A see-through screen on a mobile robot is held along just one of its upright edges, by this part. Measured from the flat steel foot that it stands on and from the glass's middle plane, the glass is 10.5 mm thick, runs from 12 to 1473 mm up and may shift 3 mm edgewise; two driver boards, 590 x 28 mm, sit beside its edge, centred 557 and 1157 mm up, with tails 60 mm wide every 150 mm that must not be pinched; a controller board of 170 x 30 mm sits below them. A person leaning on the screen pushes square to the glass with 150 N, 1185 mm up. The room in plan is 80 x 80 mm, and 200 robots a year need one each.

Boards, clamps and glass all want the same section over 1477 mm, so an extrusion in 6063-T6 pays: 295 m a year from one die.

- **Closed cell behind the glass.** It is 68 x 27 mm, with 3.5 mm walls. Taking the whole lean of 178 N m by itself, it sees about 34 MPa.
- **Clamp wall.** It is 6 mm thick, for nine M4 threads at 150 mm pitch, which fall between the panel's tails.
- **Spine.** It runs along the rear edge, carries the boards' screws, and leaves the side open for wiring and a cover. A 3 mm rib on it squares the clamp's spacers.
- **Ports.** Three take M8 screws from below, tapped 26 mm deep. The worst one pulls 178 N m / 58 mm = 3.1 kN.

A sawn end is not square enough for a part this tall, so the foot is milled. An error of 0.04 mm across 68 mm becomes 0.9 mm at the top clamp, within the 3 mm allowed.

The model, in build123d:

```python
"""Post."""

from build123d import *

SHELL_TOP = 285
HEIGHT = 1775
POST = 68
CAP_T = 3
FOOT_T = 10
POST_Z = SHELL_TOP + FOOT_T
POST_L = HEIGHT - CAP_T - POST_Z
POST_WALL, CLAMP_WALL, SPINE, RIB_H, RIB_W = 3.5, 6, 17, 3, 5
COVER_T = 2
COVER_LEG = 24
COVER_PLAY = 0.2
PORTS, PORT_BOSS, PORT_DEPTH = [(-24, -24), (-26, 26), (26, 26)], 14, 26
CAP_SCREWS, CAP_TAP_DEPTH = [(-12, 10), (26, 10)], 10
GLASS_SLOT = 14
PANEL_H = 1221.5
PANEL_Z = 541
BAR_SCREW_X = -3
TAIL_PITCH = 150
PANEL_MID = PANEL_Z + PANEL_H / 2
BAR_SCREWS = [PANEL_MID + k * TAIL_PITCH - POST_Z for k in range(-4, 5)]  # between the panel's tails
COVER_SCREWS, COVER_SCREW_Y = [120 + k * 265 for k in range(6)], -16  # on the rear face
TCON_Z = 440
TCON_Y = -14
TCON_PITCH = 156
CORE = {3: 2.5, 4: 3.3, 5: 4.2, 6: 5, 8: 6.8}  # tap drills


def at(point, up=(0, 0, 1), x=None):
    """A place whose z axis points along up."""
    return Plane(point, x_dir=x, z_dir=up).location


def span(x0, x1, y0, y1, r=0):
    """A rectangle by its edges."""
    with BuildSketch(mode=Mode.PRIVATE) as s:
        with Locations(((x0 + x1) / 2, (y0 + y1) / 2)):
            RectangleRounded(abs(x1 - x0), abs(y1 - y0), r) if r else Rectangle(abs(x1 - x0), abs(y1 - y0))
    return s.sketch


def post_section():
    """A closed cell behind the glass and a spine at the rear, with three screw ports and a rib that squares the packers."""
    h, w, face = POST / 2, POST_WALL, GLASS_SLOT / 2
    rebate_x, rebate_y, low = -h + COVER_T + 1, -h + COVER_LEG + COVER_PLAY, -h + COVER_T + COVER_PLAY
    with BuildSketch(mode=Mode.PRIVATE) as s:
        Polygon((h, face), (h, h), (-h, h), (-h, rebate_y), (rebate_x, rebate_y), (rebate_x, low), (SPINE - h, low),
                (SPINE - h, face - RIB_W), (SPINE - h + RIB_H, face - RIB_W), (SPINE - h + RIB_H, face), align=None)
        fillet(s.vertices().group_by(Axis.Y)[-1], 1.5)
        with BuildSketch(mode=Mode.PRIVATE) as cells:
            add([span(w - h, h - w, face + CLAMP_WALL, h - w), span(w - h, SPINE - h - w, rebate_y + w, face)])
            with Locations(*PORTS[1:]):
                Rectangle(PORT_BOSS, PORT_BOSS, mode=Mode.SUBTRACT)
            fillet(cells.vertices(), 1.5)
        add(cells.sketch, mode=Mode.SUBTRACT)
        with Locations(*PORTS):
            Circle(CORE[8] / 2, mode=Mode.SUBTRACT)
    return s.sketch


COVER_TAPS = [at((-POST / 2, COVER_SCREW_Y, z), (-1, 0, 0)) for z in COVER_SCREWS]
TCON_TAPS = [at((SPINE - POST / 2, TCON_Y + 10, TCON_Z - POST_Z + k * TCON_PITCH / 2), (1, 0, 0)) for k in (-1, 1)]
SOURCE_TAPS = [at((SPINE - POST / 2, PORTS[0][1], PANEL_MID - POST_Z + k * TAIL_PITCH), (1, 0, 0)) for k in (-3, -1, 1, 3)]

with BuildPart() as p:
    extrude(post_section(), amount=POST_L)
    with Locations(*PORTS):
        Hole(8 / 2, PORT_DEPTH)
    with Locations(*[(x, y, POST_L) for x, y in CAP_SCREWS]):
        Hole(3 / 2, CAP_TAP_DEPTH)
        Hole(CORE[3] / 2, CAP_TAP_DEPTH + 3)
    with Locations(*[at((BAR_SCREW_X, GLASS_SLOT / 2, z), (0, -1, 0)) for z in BAR_SCREWS]):
        Hole(4 / 2, CLAMP_WALL + 1)
    with Locations(*COVER_TAPS):
        Hole(3 / 2, SPINE + 1)
    with Locations(*TCON_TAPS, *SOURCE_TAPS):
        Hole(3 / 2, POST_WALL + 1)

result = p.part
```
